The plastic skins of a mobile robot are pulled onto steel tabs by magnets, but magnets slide. We need a small locator, fixed to the skin's inner face, that takes the skin's weight and finds its opening as the skin is pushed on.

From the skin's inner face: the tab begins at 4 mm, since the magnet's thickness keeps it off, and is 2 mm thick. Its opening is 7 mm high and 7 or 8 mm wide. The magnet is 16 mm across, and its centre is 15 mm from the locator's. Behind the tab at least 6 mm is free.

Nothing may pierce the skin, as its outside is visible. A skin weighs up to 1 kg and hangs on two locators, so 5 N each, plus knocks. Skins come off at every service. Fourteen a robot, 700 a year.

Since the skin can't be pierced, the peg has to be glued, and the glue needs area. The magnet's edge is 7 mm away, so I make the head 12 mm across, which leaves 1 mm between them, and 2 mm thick.

The shank is 6 mm thick, with 0.5 mm of play all round in a 7 mm opening. That lets skins with forming errors go on. It keeps its full thickness up to 6 mm from the skin, right through the tab. From there it tapers to 3 mm at the tip, 10 mm out, so a skin held a little off still finds its place.

The tab bears about 3 mm above the head: 5 N x 3 mm / 21 mm³ = 0.7 MPa, very little for PA12. A 1 mm fillet at the root is there for knocks.

Sintering makes a year's 700 in a few batches, packed among other parts.

The model, in build123d:

```python
"""Skin peg."""

import math
from build123d import *

MAGNET_H = 4
PEG_D = 6


def sin(angle):
    return math.sin(math.radians(angle))


def tan(angle):
    return math.tan(math.radians(angle))


def outline(points, plane=Plane.XY):
    """A sketch through corners (u, v) or (u, v, radius)."""
    corners = []
    for before, here, after in zip([points[-1], *points], points, [*points[1:], points[0]]):
        p = Vector(here[:2])
        a, b = (Vector(before[:2]) - p).normalized(), (Vector(after[:2]) - p).normalized()
        half = a.get_angle(b) / 2
        r = here[2] if len(here) > 2 else 0
        corners.append((p + a * (r / tan(half)), p + (a + b).normalized() * (r / sin(half) - r), p + b * (r / tan(half))) if r else (p,))
    with BuildSketch(plane) as sketch:
        with BuildLine():
            for corner, following in zip(corners, [*corners[1:], corners[0]]):
                if len(corner) > 1:
                    ThreePointArc(*corner)
                if (following[0] - corner[-1]).length > 1e-6:
                    Line(corner[-1], following[0])
        make_face()
    return sketch.sketch


def spun(profile, at=Location(), mode=Mode.ADD):
    """Revolves an outline (r, z) or (r, z, radius) about the z axis of a frame."""
    revolve(at * outline(profile, Plane.XZ), Axis(at), mode=mode)


with BuildPart() as part:
    spun([(0, 0), (PEG_D, 0), (PEG_D, 2), (PEG_D / 2, 2, 1), (PEG_D / 2, MAGNET_H + 2), (PEG_D / 4, MAGNET_H + 6), (0, MAGNET_H + 6)])

result = part.part
```
